In a spring-applied holding brake, this is the magnet that pulls the armature off. Datum: its pole face at z 0, z away from the armature.

- Armature: steel ring, 148 mm outside, 58 bore, 9.6 thick; 0.4 mm away when applied.
- Coil: 880 turns of 0.6 mm wire, 24 V, with its leads out at the back.
- Twelve springs, 12 mm across, 24.5 long when free, 32.6 N/mm. Each must press the applied armature with 166 N.
- Bracket: seat at z 32 with a 64 mm pilot bore; three M6 threads on a 132 mm circle at 60, 180 and 300 degrees, screwed from the pole side.
- Three 12 mm spacers stand on the pole face on the same circle at 0, 120 and 240 degrees, with M6 screws through them. They take up to 170 N m.
- A 42 mm shaft turns in the middle; room outside, 155 mm.
- One to a motor, 5,000 motors a year.

Flux needs soft iron all round the coil, so the body is one piece of S235, turned from hollow bar, with pockets and holes milled.

The coil's groove runs from 80 to 116 mm diameter and is 22 mm deep: 18 x 22 = 396 mm², for 880 x 0.6² = 317 mm² of wire and its potting. The 10 mm floor behind it passes flux through π x 80 x 10 = 2,500 mm², about what the armature covers of the inner pole. The bore is 52 mm, 5 mm clear of the shaft.

A spring gives 166 N when squeezed by 5.1 mm, to 19.4 mm. With the 0.4 mm gap, its pocket is 19 mm deep. The pockets stand in pairs between the screws, with 1.75 mm of wall to groove and rim.

The bracket's screw heads sit in counterbores 12 mm deep, clear of the armature. A 63.9 mm pilot, 2.5 mm high, centres the body, and a 5 mm hole in the groove's floor lets the leads out.

The model, in build123d:

```python
"""Brake body."""

import functools
import math
from build123d import *

LEAD_IN = 0.5
FIT = 0.1                       # play of a spigot, taken off the spigot
COVER_BORE = 11
BRAKE_PILOT_D = 64
BRAKE_D, BRAKE_BORE, BRAKE_L, BRAKE_PILOT_L, BRAKE_PCD = 148, 52, 32, 2.5, 132
BRAKE_COIL_IN, BRAKE_COIL_OUT, BRAKE_COIL_DEPTH, BRAKE_LEAD_HOLE, BRAKE_LEAD_Y = 80, 116, 22, 5, 54
BRAKE_SCREW_SEAT = 12
SPRING_ANGLES = [60 * k + a for k in range(6) for a in (20, 40)]
SPRING_POCKET = 12.5
SPRING_DEPTH = 19
THREADS = {3: (0.5, 2.5, 3.4), 4: (0.7, 3.3, 4.5), 5: (0.8, 4.2, 5.5), 6: (1, 5, 6.6), 8: (1.25, 6.8, 9), 10: (1.5, 8.5, 11), 12: (1.75, 10.2, 13.5), 16: (2, 14, 17.5)}
DRILL_ANGLE = 140
TAP_SPACER = (6, 12)
UP = (Align.CENTER, Align.CENTER, Align.MIN)


def tan(degrees):
    return math.tan(math.radians(degrees))


def polar(radius, degrees):
    return radius * math.cos(math.radians(degrees)), radius * math.sin(math.radians(degrees))


def circle_of(pcd, count, first=0):
    return [polar(pcd / 2, first + 360 * k / count) for k in range(count)]


def chamfered(points):
    """Corners (a, b), or (a, b, size) for a chamfered one, as plain points."""
    out = []
    for before, p, after in zip(points[-1:] + points[:-1], points, points[1:] + points[:1]):
        for q in (before, after) if len(p) > 2 else ():
            f = p[2] / math.dist(p[:2], q[:2])
            out.append((p[0] + (q[0] - p[0]) * f, p[1] + (q[1] - p[1]) * f))
        out += [p] * (len(p) == 2)
    return out


def half_section(points, rounds=()):
    """A section to revolve about z, from (radius, z) corners; rounds: (index of a corner, radius)."""
    with BuildSketch(Plane.XZ) as section:
        with BuildLine():
            Polyline(chamfered(points), close=True)
        make_face()
        for index, radius in rounds:
            fillet(section.vertices().sort_by_distance(points[index])[0], radius)
    return section.sketch


def drill_depth(size, depth):
    """Depth of the tap drill's full diameter under a blind thread."""
    return math.ceil(depth + 2.5 * THREADS[size][0])


@functools.cache
def tapped_hole(size, depth):
    """A blind thread that goes down from z = 0, with its tap drill's end."""
    core, end = THREADS[size][1] / 2, drill_depth(size, depth)
    with BuildPart() as hole:
        revolve(half_section([(0, 0), (size / 2, 0), (size / 2, -depth), (core, -depth), (core, -end), (0, -end - core / tan(DRILL_ANGLE / 2))]), Axis.Z)
    return hole.part


def facing_front(z):
    """A face at z that looks toward the armature, along -z; patterns on it have y mirrored."""
    return Plane((0, 0, z), x_dir=(1, 0, 0), z_dir=(0, 0, -1))


def mirrored(points):
    return [(x, -y) for x, y in points]


def bore_ring(inside, outside, z0, z1):
    return half_section([(inside / 2, z0), (outside / 2, z0), (outside / 2, z1), (inside / 2, z1)])


SPACERS = circle_of(BRAKE_PCD, 3, 0)
BRAKE_SCREWS = circle_of(BRAKE_PCD, 3, 60)
SPRINGS = [polar(BRAKE_PCD / 2, a) for a in SPRING_ANGLES]

r, bore, pilot = BRAKE_D / 2, BRAKE_BORE / 2, (BRAKE_PILOT_D - FIT) / 2
with BuildPart() as body:
    revolve(half_section([(bore, 0, LEAD_IN), (r, 0, LEAD_IN), (r, BRAKE_L, LEAD_IN), (pilot, BRAKE_L), (pilot, BRAKE_L + BRAKE_PILOT_L, LEAD_IN), (bore, BRAKE_L + BRAKE_PILOT_L)]), Axis.Z)
    revolve(bore_ring(BRAKE_COIL_IN, BRAKE_COIL_OUT, 0, BRAKE_COIL_DEPTH), Axis.Z, mode=Mode.SUBTRACT)
    with Locations(SPRINGS):
        Cylinder(SPRING_POCKET / 2, SPRING_DEPTH, align=UP, mode=Mode.SUBTRACT)
    with Locations(facing_front(0)):
        with Locations(mirrored(BRAKE_SCREWS)):
            CounterBoreHole(THREADS[6][2] / 2, COVER_BORE / 2, BRAKE_SCREW_SEAT)
        with Locations(mirrored(SPACERS)):
            add(tapped_hole(*TAP_SPACER), mode=Mode.SUBTRACT)
    with Locations((0, BRAKE_LEAD_Y)):
        Hole(BRAKE_LEAD_HOLE / 2)

result = body.part
```
